Objects held by a prosthetic hand touch this soft outer end of the finger, which must grip, look like a finger and stay on when it is pulled, yet come off for replacement. It goes over a nylon core that starts 7.5 mm ahead of the finger's outer joint and points 7° toward the palm; measured along it from the joint, the core is 8.2 mm across up to 17 mm, 7.2 mm from 21 to 25 mm, about 10 mm wide at a barb from 25.6 to 27.5 mm, then tapers to 6.4 mm at its end at 42 mm, all between two flats 6.6 mm apart. Link eyes swing below the joint up to 6.2 mm forward, neighbouring fingers are spaced 19.5 mm, pushes reach 17.5 N, and 450 are needed a year.

Silicone grips well, and it stretches enough to pass over the core's barb. The sleeve is pressed round a mandrel in a small mould, which 450 pieces a year can pay for.

The inside copies the core at 97.5 % of its width and height, so the sleeve sits under tension. Only across the barb are core and inside equally wide, about 10 mm, as both are rounded off to the same surface under the skin. The barb then holds it against pulling and the flats stop it from turning, with no glue, and a worn tip can be stripped off and changed.

The outside runs from 5.8 to 46.5 mm ahead of the joint and is at most 13.4 mm wide, well within the finger spacing. It bends toward the palm like a relaxed finger and ends in a 5 mm dome. The inner shape is rounded off 1.4 mm under the skin, so the silicone stays thick enough over the barb; at the nose there are nearly 5 mm, where the finger touches first.

A small notch in the mouth on the palm side lets the link eyes pass.

CAD program (build123d, mm):

```python
"""Fingertip."""

import math
from bisect import bisect
from functools import cache
from itertools import accumulate
from build123d import *

LEVER_R = 6
LEVER_ANGLE = -48
CORE_TILT = 7
PAD_W = 7.6
FINGERTIP = ((5.8, -5.8, 5.8, -6, 5.7, 2.5, 2.5, 0), (14, -6.7, 6.7, -7, 5.9, 2.3, 2.3, -0.5), (24, -6.4, 6.4, -7.8, 5.3, 2.2, 2.2, -1.2),
             (34, -6.6, 6.6, -10.5, 2.1, 2.2, 2.2, -4.2), (46.5, -6.5, 6.5, -11, -0.7, 2.3, 2.3, -5.9))
TIP_DOME = 5
CORE_R = (4.1, 3.6, 3.2)
CORE_SHORT = 4.5
SLEEVE_FIT = 0.975
CORE_WAIST, CORE_BARB, CORE_FLATS = (17, 21, 25), (25.6, 27.5), 6.6  # the barb keeps the sleeve on, the flats keep it from turning
SLEEVE_WALL = 1.4  # barb and nose are rounded off to leave this much silicone over them
Y = Vector(0, 1, 0)
CUT, KEEP = Mode.SUBTRACT, Mode.INTERSECT


def toward(r, angle):
    return r * math.cos(math.radians(angle)), r * math.sin(math.radians(angle))


def outline(*corners):
    """A polygon; a corner's third number is its radius."""
    with BuildSketch() as flat:
        points = [c[:2] for c in corners]
        area = sum(a[0] * b[1] - a[1] * b[0] for a, b in zip(points, points[1:] + points[:1]))
        Polygon(*points[::1 if area > 0 else -1], align=None)
        for c in corners:
            if len(c) > 2 and c[2]:
                fillet(flat.vertices().sort_by_distance((*c[:2], 0))[0], c[2])
    return flat.sketch


def block(x0, x1, y0, y1, z0, z1):
    return Solid.make_box(x1 - x0, abs(y1 - y0), z1 - z0, Plane((x0, min(y0, y1), z0)))


def across(sketch, y0, y1, mode=Mode.ADD):
    """Extrudes a side view (x, z) from y0 to y1."""
    extrude(Plane.XZ.offset(-y0) * sketch, amount=abs(y1 - y0), dir=Y * math.copysign(1, y1 - y0), mode=mode)


def turned(*corners, mode=Mode.ADD, at=Location()):
    """Revolves corners (radius, z) about the z axis of at."""
    revolve(at * (Plane.XZ * outline(*corners)), Axis(at.position, Plane(at).z_dir), mode=mode)


ALONG_X = Rot(0, 90, 0)
LEVER = toward(LEVER_R, LEVER_ANGLE)


def section(x, y0, y1, z0, z1, above, below, mid):
    """A full oval across X, widest at height mid; above and below: 2 an ellipse, 4 nearly square."""
    y, half, edges = (y0 + y1) / 2, (y1 - y0) / 2, []
    for high, power in ((z1 - mid, above), (z0 - mid, below)):
        turns = [k * math.pi / 400 for k in range(401)]
        rise = [abs(math.sin(t)) ** (2 / power) if 0 < k < 400 else 0 for k, t in enumerate(turns)]
        fine = [Vector(x, y + half * math.copysign(abs(math.cos(t)) ** (2 / power), math.cos(t)), mid + high * r) for t, r in zip(turns, rise)]
        run = [0, *accumulate((b - a).length for a, b in zip(fine, fine[1:]))]
        spots = [(bisect(run, s := run[-1] * k / 12) - 1, s) for k in range(1, 12)]
        points = [fine[0], *(fine[i] + (fine[i + 1] - fine[i]) * ((s - run[i]) / (run[i + 1] - run[i])) for i, s in spots), fine[-1]]
        ways = [Vector(0, 0, way * high).normalized() * (run[-1] / 12) for way in (1, -1)]
        edges.append(Edge.make_spline(points, ways, parameters=list(range(13)), scale=False))
    return Wire(edges)


def domed(row, depth):
    """Rows that close a body's end over depth."""
    x, y0, y1, z0, z1, above, below, mid = row
    y = (y0 + y1) / 2
    return [(x + depth * (1 - math.sqrt(1 - f * f)), y + (y0 - y) * f, y + (y1 - y) * f, mid + (z0 - mid) * f, mid + (z1 - mid) * f, above, below, mid)
            for f in (0.12, 0.2, 0.3, 0.4, 0.5, 0.6, 0.7, 0.8, 0.87, 0.93, 0.97, 0.99, 1)]


def even(rows, count):
    """Rows at even steps, on curves through the given ones that never overshoot."""
    steps = [math.hypot(b[0] - a[0], max(abs(v - u) for u, v in zip(a[1:5], b[1:5]))) for a, b in zip(rows, rows[1:])]
    rates = [[(v - u) / h for u, v in zip(a, b)] for a, b, h in zip(rows, rows[1:], steps)]
    slopes = [rates[0], *([2 * p * q / (p + q) if p * q > 0 else 0 for p, q in zip(a, b)] for a, b in zip(rates, rates[1:])), rates[-1]]
    out = []
    for i in range(count):
        s, k = i * sum(steps) / (count - 1), 0
        while k < len(steps) - 1 and s > steps[k]:
            s, k = s - steps[k], k + 1
        t, h = s / steps[k], steps[k]
        out.append([(1 + 2 * t) * (1 - t) ** 2 * a + t * (1 - t) ** 2 * h * p + t * t * (3 - 2 * t) * b + t * t * (t - 1) * h * q
                    for a, b, p, q in zip(rows[k], rows[k + 1], slopes[k], slopes[k + 1])])
    return out


@cache
def body(rows, wall=0.0, start=0.0, end=0.0, count=24):
    """A smooth solid along X through rows, or with wall the room inside it; start and end: depth of a dome there."""
    if wall:
        near = [(rows[max(k - 1, 0)], rows[min(k + 1, len(rows) - 1)]) for k in range(len(rows))]
        rows = [(r[0], *(r[i] + wall * math.hypot(1, (b[i] - a[i]) / (b[0] - a[0])) * (1 if i % 2 else -1) for i in range(1, 5)), *r[5:]) for r, (a, b) in zip(rows, near)]
    first = domed((rows[0][0] + wall, *rows[0][1:]), start - wall) if start else [rows[0]]
    last = domed((rows[-1][0] - wall, *rows[-1][1:]), wall - end)[::-1] if end else [rows[-1]]
    return Solid.make_loft([section(*r) for r in even([*first, *rows[1:-1], *last], count)])


CORE_AXIS = Rot(0, CORE_TILT, 0)


def core_body(rows, fit=1.0, start=0.0):
    """The tip core's outside: a flat paddle with a barb at each side, which the sleeve snaps over."""
    (root, waist, nose), barb = CORE_R, rows[3][2] - 1
    steps = zip((root, root, waist, waist, barb, barb), (start, *CORE_WAIST, *CORE_BARB))
    end = rows[-1][0] - CORE_SHORT
    with BuildPart() as core:
        turned((0, start), *[(r * fit, x) for r, x in steps], (nose * fit, end, 2), (0, end), at=CORE_AXIS * ALONG_X)
        add(CORE_AXIS * block(-1, end + 1, -10, 10, -CORE_FLATS * fit / 2, CORE_FLATS * fit / 2), mode=KEEP)
        add(body(((-2, *rows[0][1:]), *rows), SLEEVE_WALL, end=TIP_DOME, count=30), mode=KEEP)
    return core.part


def lever_room():
    """Room for the hinge's lever and the links' eyes, open toward the joint."""
    with BuildPart() as room:
        x, z = LEVER
        across(outline((0, z + 2.6), (x + 2.6, z + 2.6, 2), (x + 2.6, z - 5), (0, z - 5)), -PAD_W / 2, PAD_W / 2)
    return room.part


def fingertip_skin(rows):
    return body(rows, end=TIP_DOME, count=30)


rows = FINGERTIP

with BuildPart() as sleeve:
    add(fingertip_skin(rows))
    add(core_body(rows, SLEEVE_FIT), mode=CUT)
    add(lever_room(), mode=CUT)

result = sleeve.part
```
